Turning a handwheel has to push a tailstock's quill forward by 22 mm, and this part links the two inside a fixed sleeve. The datum is the inner face of the sleeve's rear wall, which is 3.5 mm thick with a 5 mm bore; a 0.5 mm shim lies on it, in a pocket 10.2 mm across and 3 mm deep. Ahead, the quill has an M6 x 1 thread 12 mm deep in its rear end, which moves from 3 to 25 mm in front of the datum, with a free 6.5 mm bore beyond. Wound further, the quill must come off for cleaning. Behind, the wheel's 5 mm blind bore starts 4.2 mm from the datum and is 10 mm deep, with a cross hole for a 2.5 mm pin at 7.7 mm. At worst a hand applies 2 N m, which makes 1,700 N of thrust toward the wheel. Build 2,000 a year.

The thrust has to end in the sleeve's wall and never reach the wheel, so a collar 10 mm across and 2 mm thick bears on the shim. Over its 59 mm² the 1,700 N makes 29 MPa.

Ahead of the collar are a 2 mm relief and 30 mm of M6 thread. At full stroke 9.5 mm of it is still in the quill, and another 9.5 turns free the quill.

Behind, a 4.96 mm journal turns in the wall and carries the wheel. It is 13.5 mm long and stops short of the blind bore's end. Its weakest place is the 2.5 mm cross hole, where 2 N m causes about 150 MPa of shear. That is why I use 42CrMo4 and not free-cutting steel.

The slender thread is cut against a centre in a stub, which is faced off afterwards. The part is then blackened.

CAD program (OpenSCAD, mm):

```openscad
// Feed screw. The collar's thrust face lies on z = 0.

$fn = 96;
eps = 0.01;

TAIL_X = 273;
EDGE = 0.3;
RUN_PLAY = 0.04;
BLOCK_L = 30;
SLEEVE_L = 45;
SLEEVE_OUT = 10;
SLEEVE_DEEP = 41.5;
FEED_THREAD = 6;
FEED_L = 32;
FEED_RELIEF_D = 4.6;
FEED_RELIEF_L = 2;
FEED_COLLAR_D = 10;
FEED_COLLAR_L = 2;
FEED_JOURNAL = 5;
FEED_JOURNAL_L = 13.5;
FEED_SHIM = [5, 10, 0.5];  // DIN 988
WAVE_GAP = 0.7;
WHEEL_PIN_AT = 3.5;
WHEEL_PIN = 2.5;

SLEEVE_X = TAIL_X - BLOCK_L / 2 - SLEEVE_OUT;
FEED_X = SLEEVE_X + SLEEVE_DEEP - FEED_SHIM[2];  // the collar's thrust face
WHEEL_X = SLEEVE_X + SLEEVE_L + WAVE_GAP;
FEED_PIN_AT = WHEEL_X + WHEEL_PIN_AT - FEED_X;

FEED_R = (FEED_JOURNAL - RUN_PLAY) / 2;
FEED_TIP = -FEED_COLLAR_L - FEED_L;
FEED_PROFILE = [
    [FEED_THREAD / 2 - 0.8, FEED_TIP],
    [FEED_THREAD / 2, FEED_TIP + 0.8],
    [FEED_THREAD / 2, -FEED_COLLAR_L - FEED_RELIEF_L],
    [FEED_RELIEF_D / 2, -FEED_COLLAR_L - FEED_RELIEF_L],
    [FEED_RELIEF_D / 2, -FEED_COLLAR_L],
    [FEED_COLLAR_D / 2, -FEED_COLLAR_L],
    [FEED_COLLAR_D / 2, 0],
    [FEED_R, 0],
    [FEED_R, FEED_JOURNAL_L - EDGE],
    [FEED_R - EDGE, FEED_JOURNAL_L]
];

module screw() {
    difference() {
        rotate_extrude()
            polygon(concat([[0, FEED_TIP]], FEED_PROFILE, [[0, FEED_JOURNAL_L]]));
        translate([0, 0, FEED_PIN_AT])
            rotate([0, 90, 0])
                cylinder(d = WHEEL_PIN, h = 2 * (FEED_R + eps), center = true);
    }
}

screw();
```
